- Side support of a drone's tilting camera drum; it carries the tilt motor and shields the drum from the ground.
- Datum: tilt axis at the drum's middle. x rearward, y up, w outward.
- Drum: radius 18, ends at w 19.5. Ground: y −23.
- Motor: 20 mm face at w 20; three M1.6 threads on a 12 mm circle at 30°, 150°, 270°. Leads leave at y 7.4, with a plug that needs an opening of 8.8 × 3.4 mm.
- Angle sensor: 8.4 mm board outside; its 3 × 3 × 0.8 mm chip faces a magnet that ends at w 20.1, 0.4 mm away.
- Carrier above: underside y 20, 2 mm screws at x ±5, w 22.2.
- Cross bar: M2, end face w 20, at x 9, y −18.7.
- Cover: 1.7 mm screws at x ±11, y −3, seat w 23.7; lower edge y −10.
- Drone's belly: underside y 11, 2 mm above the cover's shoulders. The carrier hangs on soft dampers, so a knock from below ends there.
- Loads: 0.02 N m; 50 N upward from the ground.
- 20,000 a year, outdoors.

Motor, carrier, bar and cover all fasten to this piece, so one moulding with its bosses built in saves brackets. PA6 with 30% glass keeps the drum's 0.5 mm gap.

- The plate is 1.3 mm thick from w 20, which puts the sensor's board at w 21.3 and its chip 0.4 mm from the magnet. A 5.8 mm hole passes the chip and still supports the board's edge.
- A window of 8.8 × 3.4 mm above it passes the motor's plug.
- The lower end reaches y −21.3: 3.3 mm below the drum, 1.7 mm above the ground. It deepens to 3.9 mm and is cored from the drum's side to walls of about 1.3 mm, with a 1 mm rib at x ±7 and a 7 mm round left at the bar's screw. A pocket in the middle alone would leave solid ends, about 6 mm wide and three times as thick as the plate, which would sink. Just above the round, the rib and the walls beside it have about 13 mm² and 17 mm⁴. A 50 N knock on the inner edge, 2.4 mm from their middle, puts 50 / 13 + 50 × 2.4 × 2.4 / 17 = 21 MPa there, a fifth of what the material bears.
- Its upper ledge lies 0.1 mm under the cover's edge. A 50 N knock goes into the cover there, once its shoulders stand against the belly and its screws have given by 0.1 mm. All of it on the plate would be 50 / (10.2 × 1.3) = 3.8 MPa beside the plug's window, its weakest section. The ground meets the lower end near x 10, which adds bending: the section has 1.3 × (19³ − 8.8³) / 12 = 669 mm⁴, so 50 × 10 × 9.5 / 669 = 7.1 MPa. The 11 MPa together is little for this material, which bears about 100 MPa even when damp.
- Two lugs, 4.2 mm wide, take the carrier's screws, and the bar's screw head is partly sunk: its lower side stands up to 1 mm out of the sloping face, but stays 0.6 mm higher than the lower end.

The part in build123d (millimetres):

```python
"""Motor cheek, drawn from the brief's datum; z is the brief's w.

All that concerns legs, feet and bulkheads belongs to another piece and doesn't shape the result.
"""

import math
from build123d import *

CORNERS = [(-1, -1), (1, -1), (1, 1), (-1, 1)]  # the four corners of a rectangle
PILOT, CLEAR, BOSS = 1.6, 2.3, 4.2                    # 2 mm thread-forming screws
SMALL_PILOT = 1.35
SMALL_BOSS = 3.6
WELL = 4.4                          # takes the head of the bar's screw
DRAFT = 0.7
FIT = 0.1                           # play a side between mouldings
THIN_WALL = 1
ARM_BOTTOM = 55
LEG = [(2.4, 0.6, 7, 13.4, 8, 3.4), (6.2, -0.9, 10, 16.4, 11.6, 4.2), (12.6, -1.2, 13.8, 19.6, 13.2, 4.5),
       (50.4, -1.2, 13.8, 19.6, 13.2, 4.5), (52.2, -1.2, 12.6, 17.8, 11.7, 4), (ARM_BOTTOM, -1.2, 12.6, 17.8, 11.7, 4)]
SOLE_WALL = 2                       # takes a hard landing
FOOT_NECK = 6.4
BULKHEAD_TOP = 52.2
BULKHEAD = 2.2
LEG_PANEL, LEG_FLUTE, GROOVE, GROOVE_DEPTH = (14, 33, 32), 4.2, 0.9, 0.3  # width, height and middle of the inner panel
LEG_TABS = (20, 42)
TILT_CIRCLE = 12
TILT_LEAD = 7.4                     # where its leads leave the back of its base
LEAD_WINDOW = (8.8, 3.4)
CHEEK_IN, CHEEK_PLATE, CHEEK_OUT, COVER_OUT = 20, 21.3, 23.9, 24.7
CHEEK_TOP, CHEEK_STEP, CHEEK_BOTTOM, CHEEK_RAKE, COVER_TOP = 20, -10, -21.4, 1.2, 12.8
COVER = [(13.6, CHEEK_STEP), (15.2, -5), (15.2, 8.4), (10.6, 9), (10.6, COVER_TOP)]  # half the cover's outline; its shoulders stop the unit under the drone's belly
COVER_SCREWS = [(11, -3), (-11, -3)]
COVER_WALL = 1
LUG_X, LUG_Z = 5, 22.2
BAR_AT = (9, -18.7)


def polar(r, angle):
    return r * math.cos(math.radians(angle)), r * math.sin(math.radians(angle))


def both_sides(half, z=0):
    """A closed row of points from its right half, which runs upward."""
    return [(x, y, z) for x, y in half] + [(-x, y, z) for x, y in half[::-1]]


def outline(points, radii=None, inset=0.0):
    """An anticlockwise polygon with rounded corners, moved inward by inset."""
    points, corners = [Vector(*p) for p in points], []
    for a, b, c, r in zip(points[-1:] + points, points, points[1:] + points[:1], radii or [0] * len(points)):
        before, after = (b - a).normalized(), (c - b).normalized()
        turn = math.atan2(before.cross(after).Z, before.dot(after))
        left = Vector(0, 0, 1).cross(before + after).normalized()
        b += left * (inset / math.cos(turn / 2))
        r = max(r - math.copysign(1, turn) * inset, 0.3) if r else 0
        reach = r * abs(math.tan(turn / 2))
        corners.append((b - before * reach, b + left * math.copysign(r / math.cos(turn / 2) - r, turn), b + after * reach))
    edges = []
    for (start, middle, end), (following, _, _) in zip(corners, corners[1:] + corners[:1]):
        edges += [Edge.make_three_point_arc(start, middle, end)] if start != end else []
        edges.append(Edge.make_line(end, following))
    return Wire(edges)


def facets(rings):
    """The solid between polygons that have equally many corners."""
    faces = [Face(Wire.make_polygon(ring)) for ring in (rings[0], rings[-1])]
    for low, high in zip(rings, rings[1:]):
        for k in range(len(low)):
            a, b, c, d = (Vector(*p) for p in (low[k - 1], low[k], high[k], high[k - 1]))
            flat = abs((b - a).cross(d - a).normalized().dot(c - a)) < 1e-7
            faces.append(Face(Wire.make_polygon([a, b, c, d])) if flat else
                         Face.make_surface_from_curves(Edge.make_line(a, b), Edge.make_line(d, c)))
    return Solid(Shell(faces)).fix().clean()


def section(points):
    """Half the section of a round piece, from (radius, z) points."""
    return Face(Wire.make_polygon([(r, 0, z) for r, z in points]))


def post(x, y, root, tip, d, draft=DRAFT):
    """A round boss or core pin along z, d across at its tip."""
    grown = d / 2 + abs(tip - root) * math.tan(math.radians(draft))
    at = Plane((x, y, root), z_dir=(0, 0, tip - root))
    return Solid.make_cone(grown, d / 2, abs(tip - root), at) if draft else Solid.make_cylinder(d / 2, abs(tip - root), at)


def hole(x, y, z0, z1, d):
    return post(x, y, z0, z1, d, 0)


def pilot(x, y, mouth, bottom, d=PILOT):
    """A cored hole for a thread-forming screw, with its lead-in."""
    way = math.copysign(1, bottom - mouth)
    taper = abs(bottom - mouth) * math.tan(math.radians(0.5))
    shape = [(0, mouth - way), (d / 2 + 0.25, mouth - way), (d / 2 + 0.25, mouth), (d / 2, mouth + 0.3 * way), (d / 2 - taper, bottom), (0, bottom)]
    return Solid.revolve(section(shape), 360, Axis.Z).moved(Location((x, y, 0)))


def rib(x, y, root, tip, width, length, draft=DRAFT):
    """A drafted block along z, width x length at its tip."""
    grown = abs(tip - root) * math.tan(math.radians(draft))
    return facets([[(x + sx * (width / 2 + g), y + sy * (length / 2 + g), z) for sx, sy in CORNERS] for z, g in ((root, grown), (tip, 0))])


def block(x0, x1, y0, y1, z0, z1):
    return Solid.make_box(abs(x1 - x0), abs(y1 - y0), abs(z1 - z0), Plane((min(x0, x1), min(y0, y1), min(z0, z1))))


TILT_SCREWS = [polar(TILT_CIRCLE / 2, 30 + 120 * k) for k in range(3)]
FOOT_X, SOLE = LEG[0][2], LEG[0][0]


def leg_plan(row, inset=0.0, z=None):
    level, inner, seam, outer, half, corner = row
    side = [(outer, corner - half), (outer - corner, 0.03 - half), (seam, -half), (inner + corner, 0.2 - half), (inner, corner - half)]
    points = [(x, y, level if z is None else z) for x, y in side[::-1] + [(x, -y) for x, y in side]]
    return [tuple(e.start_point()) for e in outline(points, inset=inset).edges()]


def leg_body(inset=0.0):
    """The whole leg; with an inset, its room, which is open at the top."""
    rises = (0.96 * SOLE_WALL / THIN_WALL, 0.4, 0.2, -0.4, -0.4, 1)
    shares = (1.3, 1.8, 1, 1, 1, 1)  # thicker round the sole
    body = facets([leg_plan(row, share * inset, row[0] + rise * inset) for row, rise, share in zip(LEG, rises, shares)])
    x, lift = polar(10, DRAFT)  # the sole is drafted to both sides of the seam
    wedge = ((0, 0), (x, lift), (x, -1), (-x, -1), (-x, lift))
    return body - facets([[(FOOT_X + dx, y, SOLE + rises[0] * inset + dz) for dx, dz in wedge] for y in (-15, 15)])


def outside_seam(reach=30):
    """All that lies on the guard's side of a leg's seam."""
    line = [(FOOT_X, -reach), *((seam, z) for z, _, seam, *_ in LEG), (LEG[-1][2], ARM_BOTTOM + reach)]
    points = line + [(2 * reach, ARM_BOTTOM + reach), (2 * reach, -reach)]
    return Solid.extrude(Face(Wire.make_polygon([(x, -2 * reach, z) for x, z in points])), (0, 4 * reach, 0))


def bulkhead():
    """The plate across a leg's top, which its screw clamps to the arm."""
    seam, lean = LEG[-1][2], math.tan(math.radians(0.6))
    xs = (FOOT_X - 12, seam, FOOT_X + 16)
    grown = [(abs(x - seam) - (seam - FOOT_X)) * lean for x in xs]
    shape = [(x, BULKHEAD_TOP + g) for x, g in zip(xs, grown)] + [(x, BULKHEAD_TOP - BULKHEAD - g) for x, g in zip(xs, grown)][::-1]
    return facets([[(x, y, z) for x, z in shape] for y in (-15, 15)]) & leg_body(THIN_WALL / 2)


def make_leg_guard():
    _, _, seam, outer, half, _ = LEG[2]
    with BuildPart() as tabs:  # ribs that reach into the leg and line the two up
        add([rib(-z, side * (half - THIN_WALL - 1.4), outer, seam - 2, 1, 2.3).rotate(Axis.Y, 90) for z in LEG_TABS for side in (-1, 1)])
        add(leg_body(THIN_WALL / 2), mode=Mode.INTERSECT)
    with BuildPart() as guard:
        add(leg_body())
        add(leg_body(THIN_WALL), mode=Mode.SUBTRACT)
        add(bulkhead())
        add(outside_seam(), mode=Mode.INTERSECT)
        add(tabs.part)
        add(hole(FOOT_X, 0, 0, SOLE + 2, FOOT_NECK), mode=Mode.SUBTRACT)
        with BuildSketch(Plane.YZ.offset(outer)):
            with Locations(*[(y, LEG_PANEL[2]) for y in (-LEG_FLUTE, LEG_FLUTE)]):
                SlotOverall(LEG_PANEL[1] - 1, GROOVE, rotation=90)
        extrude(amount=-GROOVE_DEPTH, mode=Mode.SUBTRACT)
    return guard.part


def cover_plan(z, inset=0.0, top=COVER_TOP):
    half = COVER[:-1] + [(COVER[-1][0], top)]
    return outline(both_sides(half, z), (2, 6, 1.6, 0.6, 0, 0, 0.6, 1.6, 6, 2), inset)


def cheek(bar_x):
    """One side of the yoke: a plate under its cover, two lugs on top, and a guard that reaches below the drum."""
    def guard(z, bottom, half, inset=0.0):
        corners = both_sides([(half, bottom), (COVER[0][0] + 0.6, CHEEK_STEP - FIT)], z)
        raked = [(x, y + CHEEK_RAKE * (y == bottom and x * bar_x < 0), z) for x, y, z in corners]
        return outline(raked, (3, 0.8, 0.8, 3), inset + (z - CHEEK_IN) * 0.04)
    wall = CHEEK_PLATE - CHEEK_IN
    with BuildPart() as core:  # hollows the guard from the drum's side, but for two ribs and a round at the bar's screw
        add(Solid.make_loft([guard(CHEEK_IN - 0.1, CHEEK_BOTTOM, 12.4, wall), guard(CHEEK_IN + 0.4, CHEEK_BOTTOM, 12.4, wall),
                             guard(CHEEK_OUT - wall, CHEEK_BOTTOM + 4.5, 12.2, wall)], ruled=True))
        add([rib(x, CHEEK_STEP - 5.5, CHEEK_OUT, CHEEK_IN - 0.2, 1, 12) for x in (-7, 7)]
            + [post(bar_x, BAR_AT[1], CHEEK_OUT, CHEEK_IN - 0.2, WELL + 2 * wall)], mode=Mode.SUBTRACT)
    with BuildPart() as side:
        add(Solid.make_loft([guard(CHEEK_IN, CHEEK_BOTTOM, 12.4), guard(CHEEK_PLATE, CHEEK_BOTTOM, 12.4), guard(CHEEK_OUT, CHEEK_BOTTOM + 5.4, 12)], ruled=True))
        extrude(Face(cover_plan(CHEEK_IN, 1 + FIT, CHEEK_TOP + 1 + FIT)), CHEEK_PLATE - CHEEK_IN, dir=(0, 0, 1))
        add(block(-10, 10, CHEEK_STEP - 1, CHEEK_STEP + 2, CHEEK_IN, CHEEK_PLATE))
        for x in (-LUG_X, LUG_X):
            add(facets([[(x + sx * (BOSS / 2 + lean), y, z) for sx, y in ((-1, low - lean), (1, low - lean), (1, CHEEK_TOP), (-1, CHEEK_TOP))]
                        for z, lean, low in ((CHEEK_PLATE - 0.1, 0.05, COVER_TOP + 0.3), (LUG_Z + BOSS / 2, 0, COVER_TOP + 0.3))]))
            add(pilot(x, LUG_Z, -CHEEK_TOP, -CHEEK_TOP + 5.8).rotate(Axis.X, 90), mode=Mode.SUBTRACT)
        add(core.part, mode=Mode.SUBTRACT)
        add([post(x, y, CHEEK_PLATE - 0.1, COVER_OUT - COVER_WALL, SMALL_BOSS) for x, y in COVER_SCREWS])
        add([hole(bar_x, BAR_AT[1], CHEEK_PLATE, CHEEK_OUT + 1, WELL)]
            + [pilot(x, y, COVER_OUT - COVER_WALL, CHEEK_IN - 0.1, SMALL_PILOT) for x, y in COVER_SCREWS], mode=Mode.SUBTRACT)
        add(hole(bar_x, BAR_AT[1], CHEEK_IN - 1, CHEEK_OUT, CLEAR - 0.1), mode=Mode.SUBTRACT)
    return side.part


guard = make_leg_guard()  # another piece, not used below

with BuildPart() as side:
    add(cheek(BAR_AT[0]))
    with BuildSketch(Plane.XY.offset(CHEEK_IN)):
        Circle(2.9)
        with Locations(*TILT_SCREWS):
            Circle(0.9)
        with Locations((0, TILT_LEAD + 1.2)):
            RectangleRounded(*LEAD_WINDOW, 0.6)  # the motor's leads
    extrude(amount=CHEEK_PLATE - CHEEK_IN, mode=Mode.SUBTRACT)

result = side.part
```
